- Closes one end of a drone's cargo hold. Heights in mm from the ground, widths from the hold's middle.
- The hold's end is 290 wide and reaches from 44 to 323.5. It holds a box 220 wide and 230 high, which must not come out, and staff should see whether it is there.
- Hinge at the bottom, axis at height 43: three 3 mm rivets at height 61, at 0 and ±64. Its friction is 0.8 N m, and the door should stay wherever it is left.
- A pull knob (M4 screw) at height 289, and a latch keeper behind the door, held by that screw and by an M3 at height 315.
- The hold's frame has 6 mm eyes at (±128, 308), to be matched.
- Someone may pull the latched knob with 100 N.
- 200 a year, outdoors.

A flat frame is enough: 1.2 mm 6061, laser-cut, deburred on both faces and anodised. It is 290 × 276 mm and starts at height 47, just above the hinge's axis.

The window is 204 × 205 mm. The box shows through it but cannot pass, being larger both ways. The frame keeps 43 mm at the sides, 41 at the bottom and 30 at the top.

The knob sits at height 289, near the window's upper edge, so a round lobe of 56 mm hangs into the window to carry it. Its corners with the frame are rounded to 10 mm. Knob and keeper share one screw through this lobe, so a pull passes straight to the latch and hardly bends the sheet.

The door weighs about 130 g. Lying level, it turns the hinge with some 0.2 N m, well under the friction of 0.8, so it stays put with knob and keeper on it. The two 6 mm eyes match the frame's.

The model, in OpenSCAD:

```openscad
// Cargo door. y is the height above the ground; z points outward.

$fn = 96;

// clearance holes
CLEAR_3 = 3.4;
CLEAR_4 = 4.5;
RIVET_HOLE = 3.1;
SHEET = 1.2;
CAGE_W = 290;
WINDOW_R = 16;
DOOR_Z = [47, 323];
DOOR_WINDOW_W = 204;
DOOR_WINDOW_Z = [88, 293];
LOBE_D = 56;
KNOB_Z = 289;
DOOR_EYE_D = 6;
DOOR_EYE = [128, 308];
HINGE_Z = 43;
HINGE_RIVET = [64, 18];
KEEPER_SCREW_Z = 315;

DOOR_R = 3;
LOBE_FILLET = 10;

HINGE_RIVET_X = [-HINGE_RIVET[0], 0, HINGE_RIVET[0]];

function middle(span) = (span[0] + span[1]) / 2;
function length(span) = span[1] - span[0];

module rounded_rectangle(w, h, r) {
    offset(r = r)
        square([w - 2 * r, h - 2 * r], center = true);
}

// The window, with the knob's lobe hanging into it from the top edge
module window() {
    offset(r = LOBE_FILLET) offset(delta = -LOBE_FILLET)
        difference() {
            translate([0, middle(DOOR_WINDOW_Z)])
                rounded_rectangle(DOOR_WINDOW_W, length(DOOR_WINDOW_Z), WINDOW_R);
            translate([0, KNOB_Z])
                circle(d = LOBE_D);
        }
}

module door() {
    linear_extrude(SHEET)
        difference() {
            translate([0, middle(DOOR_Z)])
                rounded_rectangle(CAGE_W, length(DOOR_Z), DOOR_R);
            window();
            for (side = [-1, 1])
                translate([side * DOOR_EYE[0], DOOR_EYE[1]])
                    circle(d = DOOR_EYE_D);
            for (x = HINGE_RIVET_X)
                translate([x, HINGE_Z + HINGE_RIVET[1]])
                    circle(d = RIVET_HOLE);
            translate([0, KNOB_Z])
                circle(d = CLEAR_4);
            translate([0, KEEPER_SCREW_Z])
                circle(d = CLEAR_3);
        }
}

door();
```
